We need the corner posts for the removable upper half of a machine frame, four per machine and 48 a year. Heights are from the post's lower end.

Each post stands on a lower post of 50 x 50 mm tube. From that rises a spigot 43.4 mm square with 4 mm corner radii and 50 mm high, with an M8 thread in one side at 25 mm. Seen from above, with the post's two outer faces at the left and the front, this thread opens to the right. Roof rails, 50 mm high, are welded to the post with their tops flush at 1,005 mm.

Lift-off door hinges mount on two adjacent outer faces. Each has a 3.8 mm peg, at 304 and 847 mm, and an M4 screw, at 324 and 867 mm. All lie 17 mm from the face's centre line, away from the edge that the two faces share.

On three of the four posts, one of these faces takes a panel in place of hinges. One front post holds the gas panel, with M4 screws at 304 and 847 mm. Each rear post holds a side of the loading hood, with M4 screws at all four heights.

A door weighs 15 kg and is up to 645 mm wide. The post also carries its share of a light sheet roof, and a rear post half of the hood, about 40 kg that hangs 280 mm out. Indoor use.

The post must continue the line of the lower one, so it is 50 x 50 mm tube. A 3 mm wall leaves 44 mm inside, which slides over the 43.4 mm spigot with 0.3 mm a side. That is close enough to line up the door hinges above and below the joint. But the seam inside a welded tube can stand prouder than 0.3 mm, and the tube's size varies too, so the lowest 55 mm is ground inside where needed, until a 43.6 mm square gauge with the spigot's corner radii slides in.

Strength is no issue. A 15 kg door hangs about 330 mm out, which makes 49 N m; hinges half a metre apart turn this into less than 100 N of pull. Half of the hood makes 110 N m, or about 200 N of pull on the upper two screws, which is still little for M4. The wall matters more for the threads: 3 mm gives M4 about four turns, so no nuts are needed inside.

It is S235, sawn to 1,005 mm, drilled and tapped. Both faces get the same four holes, all drilled 3.3 mm and tapped M4, so one post fits every corner when turned. A 3.8 mm peg won't enter an M4 thread, though: on each face that takes hinges, the holes at 304 and 847 mm are drilled out to 4 mm before coating. Under the gas panel and the hood they keep their threads. A 9 mm hole through one wall, 25 mm up, takes the M8 screw that ties it to the spigot. It is welded into the upper frame and powder coated, with all its holes plugged and the lowest 55 mm masked inside: the gauge assures only 0.1 mm a side over the spigot, which a coat would fill.

CAD program (OpenSCAD, mm):

```openscad
// Upper corner post.

$fn = 96;

TUBE = 50;
TUBE_WALL = 3;
WAIST_Z = 943;
TOP_Z = 1948;
SPIGOT_RISE = 50;
HINGE_POST = 17;
HINGE_FIXINGS = [44, 24];  // each half has a peg and a screw
HINGE_ZS = [for (k = [0:3]) 205 + 543 * k];

z0 = WAIST_Z;
z1 = TOP_Z;
eps = 0.01;

// A hole from a to b along the axis; at is [across, up].
module drill(d, a, b, at, axis) {
    if (axis == "X")
        translate([a - eps, at[0], at[1]])
            rotate([0, 90, 0])
                cylinder(d = d, h = b - a + 2 * eps);
    else
        translate([at[0], a - eps, at[1]])
            rotate([-90, 0, 0])
                cylinder(d = d, h = b - a + 2 * eps);
}

module rounded_square(size, radius) {
    offset(r = radius)
        square(size - 2 * radius, center = true);
}

module box_tube(length, wall = TUBE_WALL) {
    linear_extrude(length)
        difference() {
            rounded_square(TUBE, wall + 2);
            rounded_square(TUBE - 2 * wall, 2);
        }
}

function hinge_holes(z0, z1, heights = HINGE_ZS) =
    [for (z = heights) if (z0 < z && z < z1)
        for (drop = HINGE_FIXINGS) [HINGE_POST, z - drop - z0]];

difference() {
    box_tube(z1 - z0);
    for (axis = ["X", "Y"], at = hinge_holes(z0, z1))
        drill(4, -TUBE / 2, TUBE_WALL - TUBE / 2, at, axis);
    drill(9, 0, TUBE / 2, [0, SPIGOT_RISE / 2], "X");
}
```
